- Ends a water or air tube inside a vacuum chamber with the fixed half of a 1/8 inch metal-gasket face seal.
- Datum: the tube's square-cut end. The tube is 4.76 mm outside, 3.36 mm bore, in 304L.
- Seal: presses a ring 4.8 mm in mean diameter into a flat, soft nickel gasket. It stands no more than 26 mm from the datum.
- Coupling nut: slides onto the tube before this part is fitted, and must then stay captive. Its bore is 5.5 mm through a lip 3.2 mm long, then 6.9 mm. The lip pulls this part against the gasket. Drawn back, the nut passes the tube joint and bares the seal.
- A stretched vinyl cap, made for 4.76 mm tube, covers the seal until use.
- Inside: water at 4 bar or air at 7.6 bar. Outside: vacuum to 1e-9 mbar. Helium leak below 1e-9 mbar l/s.
- Bake at 165 °C, drained and uncapped.
- 1,200 a year.

The tube joint and the captive nut set this shape; pressure hardly counts. At 7.6 bar the 0.89 mm neck wall sees 0.76 × 1.65 / 0.89 = 1.4 MPa.

- **Material and process:** turned from 316L bar, whose low carbon suits welding and which stands up to water. The sealing bead is polished.
- **Tube end:** butt-welded without filler wire. A collar 5.2 mm across and 2.4 long supplies the metal, and still passes the nut's bore with 0.15 a side. The 3.3 bore nearly matches the tube's, so one mandrel centres both.
- **Head:** 6.6 mm across. It enters the nut's 6.9 bore but overlaps the lip by 0.55 a side, which traps the nut. The vinyl cap grips behind it too.
- **Seal:** a rounded bead 1.5 wide and 0.3 high on the 4.8 circle meets the gasket first, so the nut's pull is concentrated there.
- **Length:** 10.4 mm. With the nut seated, its lip ends 2.8 short of the weld collar.

CAD program (OpenSCAD, mm):

```openscad
// Gland.

$fn = 96;

GLAND_L = 10.4;
GLAND_D = 5.08;
WELD_D = 5.2;  // the weld bead is drawn as the collar that is melted for it
WELD_L = 2.4;
GLAND_BORE = 3.3;
HEAD_D = 6.6;
HEAD_L = 1.7;
SEAL_CIRCLE = 4.8;
SEAL_W = 1.5;
SEAL_H = 0.3;
EDGE = 0.3;

face = GLAND_L - SEAL_H;

// the crowned seal ridge, from the bore outwards
seal_r = (pow(SEAL_W / 2, 2) + pow(SEAL_H, 2)) / (2 * SEAL_H);
seal_a = asin(SEAL_W / 2 / seal_r);
seal_steps = 24;
seal = [for (i = [0 : seal_steps])
    let (a = seal_a * (2 * i / seal_steps - 1))
    [SEAL_CIRCLE / 2 + seal_r * sin(a), GLAND_L - seal_r + seal_r * cos(a)]];

module gland() {
    rotate_extrude()
        polygon(concat(seal, [
            [HEAD_D / 2, face],
            [HEAD_D / 2, face - HEAD_L],
            [GLAND_D / 2, face - HEAD_L],
            [GLAND_D / 2, WELD_L + EDGE],
            [WELD_D / 2, WELD_L],
            [WELD_D / 2, 0],
            [GLAND_BORE / 2, 0]
        ]));
}

gland();
```
